- Fixed core of a drone's outrunner motor: holds the windings outside and the shaft's bearings inside.
- Datum: motor axis, z = 0 at the arm's axis.
- Stands on a 3 mm floor with its top at z = 6, which has a 27 mm hole and four M3 screws from below on a 17.5 mm radius.
- Stator: 42 mm bore, 20 mm high, underside at z = 11.
- Two sealed bearings, 12 x 24 x 6 mm: lower from z = 4, upper from z = 25. A spacer sets the distance between their inner rings; the outer rings must not be forced against it.
- The rotor's cap turns above z = 32.
- Load: 150 N upward through the shaft, 5 N m of torque from the stator. Damp, corrosive air.
- Needed: 1,500 a year.

All the fits here are round and share one axis, so this is a turned part. I use 6061, which is light and carries heat from the windings to the floor.

A 46 mm flange sits on the floor, with a 26.95 mm pilot reaching 2 mm into its hole. The flange's upper face, at z = 11, supports the stator, which is bonded to a 41.96 mm seat. Over that seat, 5 N m makes only about 0.1 MPa of shear.

The bearing seats are 24.02 mm, for retaining compound, with a 21 mm bore between them. The lower seat opens downward, so upward thrust pushes its ring against a shoulder. The upper seat is 0.2 mm deeper than its ring needs: the spacer decides where that ring sits, and the compound holds it there without loading the balls.

Four M3 threads, 6.5 mm deep, rise into the thick wall between bearing and stator.

CAD program (FreeCAD, mm):

```python
"""Bearing post."""

import math
import FreeCAD as App
import Part
from FreeCAD import Vector

PITCH = {3: 0.5, 4: 0.7, 5: 0.8}
POD_TOP = 6
POST_PILOT, POST_FLANGE, POST_SEAT, POST_BORE, POST_SCREW_R = 27, 46, 42, 21, 17.5
BEARING = (12, 24, 6)  # sealed deep-groove ball bearing 6901-2RS
BEARING_Z = (4, 25)
BEARING_FLOAT = 0.2  # under the upper outer ring, which is bonded where the spacer sets it
BEARING_PLAY = 0.02
STATOR_Z = 11


def polar(r, angle):
    return r * math.cos(math.radians(angle)), r * math.sin(math.radians(angle))


def ring_of(r, count, start=45):
    return [polar(r, start + 360 * k / count) for k in range(count)]


def turned(profile):
    """The solid that an (r, z) outline sweeps about z."""
    points = [Vector(r, 0, z) for r, z in profile]
    face = Part.Face(Part.makePolygon(points + points[:1]))
    return face.revolve(Vector(0, 0, 0), Vector(0, 0, 1), 360)


def plug(d, depth, places):
    """The room of a hole that runs down from each place."""
    return [Part.makeCylinder(d / 2, depth, Vector(0, 0, -depth)).transformed(place.toMatrix()) for place in places]


def tapped(size, depth, places):
    """The room of a blind thread, drilled three pitches deeper."""
    return plug(size, depth, places) + plug(size - PITCH[size], depth + 3 * PITCH[size], places)


def spots(points, z, turn=App.Rotation()):
    return [App.Placement(Vector(x, y, z), turn) for x, y in points]


FLIP = App.Rotation(Vector(1, 0, 0), 180)
POST_FOOT, POST_TOP, UPPER_SEAT_Z = BEARING_Z[0], BEARING_Z[1] + BEARING[2], BEARING_Z[1] - BEARING_FLOAT
RACE_SEAT = (BEARING[1] + BEARING_PLAY) / 2
POST_OUTSIDE = [((POST_PILOT - 0.05) / 2 - 0.3, POST_FOOT), ((POST_PILOT - 0.05) / 2, POST_FOOT + 0.3), ((POST_PILOT - 0.05) / 2, POD_TOP), (POST_FLANGE / 2, POD_TOP), (POST_FLANGE / 2, STATOR_Z),
                (POST_SEAT / 2 - 0.02, STATOR_Z), (POST_SEAT / 2 - 0.02, POST_TOP - 0.5), (POST_SEAT / 2 - 0.52, POST_TOP)]
POST_INSIDE = [(RACE_SEAT + 0.3, POST_TOP), (RACE_SEAT, POST_TOP - 0.3), (RACE_SEAT, UPPER_SEAT_Z), (POST_BORE / 2, UPPER_SEAT_Z), (POST_BORE / 2, POST_FOOT + BEARING[2]),
               (RACE_SEAT, POST_FOOT + BEARING[2]), (RACE_SEAT, POST_FOOT + 0.3), (RACE_SEAT + 0.3, POST_FOOT)]

blank = turned(POST_OUTSIDE + POST_INSIDE)
post = blank.cut(tapped(3, 6.5, spots(ring_of(POST_SCREW_R, 4), POD_TOP, FLIP)))

result = post.removeSplitter()
Part.show(result)
```
